- Needed: one part that insulates the front end of a motor's stator from its eight coils and keeps the coil ends in shape. Datum: stator axis and end face.
- Stator: eight poles with necks 5 mm wide, 45° apart. The slots between them end at flats 25.2 mm from the axis and carry a 0.25 mm coating.
- Coils: wound in place over this part with 0.8 mm wire, from 20 to 24.8 mm from the axis; 5.6 mm wide inside, 4.4 mm thick.
- Winding needle: needs a lane of at least 2 mm along each slot.
- Cap over it: an octagonal hollow 52 mm across flats and 6.5 mm deep, round a ring 36.2 mm across.
- Windings may reach 130 °C.
- It must find its own position before winding starts.
- 200,000 a year.

Eight separate end pieces would need handling one by one. A single ring in glass-filled nylon covers all the poles, insulates, and stands the winding temperature.

Each pole gets a saddle 5.6 mm wide and 0.8 mm thick. Its edges are rounded to 0.75 mm, so the first layer of wire isn't bent over a corner.

Two walls hold the coil ends. The outer one is 1 mm thick at its base and 5.6 mm high, just above the coil's 5.2 mm. At the pole tips, lips 5.2 mm high stop the turns from sliding into the bore. Neighbouring lips stand 2.6 mm apart, which leaves the needle its lane.

Posts reach 3 mm down into the slots' outer corners, with 0.05 mm of play to the coating, and so centre the ring. Walls and posts have 0.5° of draft.

CAD program (CadQuery, mm):

```python
"""Front insulator."""

from math import cos, radians, sin, tan
import cadquery as cq

POLES = 8
POLE_W = 5
BORE = 35
SLOT_FLAT = 25.2
HALF_POLE = 180 / POLES
CHAMFER = 0.5
SLOT_COAT, COAT_PLAY = 0.25, 0.05
DRAFT, PLATE_T, PLATE_BORE = 0.5, 0.8, 37.2
WALL_FLAT, WALL_H, LIP_T, LIP_H, NEEDLE_GAP = 25.8, 5.6, 1, 5.2, 2.6
POST_IN, POST_SIDE, POST_DOWN, POST_H = 22.7, 7.2, 3, 1.2
COIL_IN = 20
COIL_OUT = 24.8
EYE_R = 0.75
LINED = SLOT_COAT + COAT_PLAY
EYE_W = POLE_W + 2 * LINED


def slope(angle):
    return tan(radians(angle))


def octagon(flat, z=0):
    return (
        cq.Workplane("XY", origin=(0, 0, z))
        .transformed(rotate=(0, 0, HALF_POLE))
        .polygon(POLES, 2 * flat / cos(radians(HALF_POLE)))
    )


def pole_tip(inside, z=0):
    """Reaches from this x out to a pole's coil, and leaves the slots open for the winding needle."""
    half = [(x, x * slope(HALF_POLE) - NEEDLE_GAP / 2 / cos(radians(HALF_POLE))) for x in (inside, COIL_IN)]
    return cq.Workplane("XY", origin=(0, 0, z)).polyline([(x, -y) for x, y in half] + half[::-1]).close()


def pole_cover():
    """Covers one pole's end: a saddle with round edges for the wire, and a lip at the tip."""
    saddle = (
        cq.Workplane("YZ", origin=(COIL_IN, 0, 0))
        .center(0, PLATE_T / 2)
        .rect(EYE_W, PLATE_T)
        .extrude(COIL_OUT - COIL_IN)
        .edges("|X and >Z")
        .fillet(EYE_R)
    )
    bore = cq.Workplane("XY").circle(PLATE_BORE / 2).extrude(PLATE_T)
    plate = pole_tip(BORE / 2).extrude(PLATE_T).cut(bore)
    lip = pole_tip(COIL_IN - LIP_T, PLATE_T).extrude(LIP_H - PLATE_T, taper=DRAFT)
    return saddle.union(plate).union(lip)


def post():
    """Fills a slot's outer corner between two coils."""
    a = radians(HALF_POLE)
    side = [
        (x * cos(a) + POST_SIDE * sin(a), POST_SIDE * cos(a) - x * sin(a))
        for x in (POST_IN, SLOT_FLAT - LINED)
    ]
    points = [*side, ((SLOT_FLAT - LINED) / cos(a), 0), *[(x, -y) for x, y in side[::-1]]]
    sketch = cq.Sketch().polygon([*points, points[0]]).vertices("<X").fillet(CHAMFER)
    top = cq.Workplane("XY").placeSketch(sketch).extrude(POST_H)
    return top.union(cq.Workplane("XY").placeSketch(sketch).extrude(-POST_DOWN, taper=DRAFT))


# Outer wall and pole-tip lips keep the coil ends in place
wall_top = COIL_OUT + (WALL_H - POST_H) * slope(DRAFT)
insulator = (
    octagon(WALL_FLAT)
    .extrude(WALL_H, taper=DRAFT)
    .cut(octagon(wall_top, WALL_H).extrude(POST_H - WALL_H, taper=DRAFT))
    .cut(octagon(COIL_OUT).extrude(POST_H))
)
cover = pole_cover()
for i in range(POLES):
    insulator = insulator.union(cover.rotate((0, 0, 0), (0, 0, 1), i * 360 / POLES))

# The posts centre it in the lined slots
slot_post = post()
for i in range(POLES):
    insulator = insulator.union(slot_post.rotate((0, 0, 0), (0, 0, 1), HALF_POLE + i * 360 / POLES))

result = insulator
```
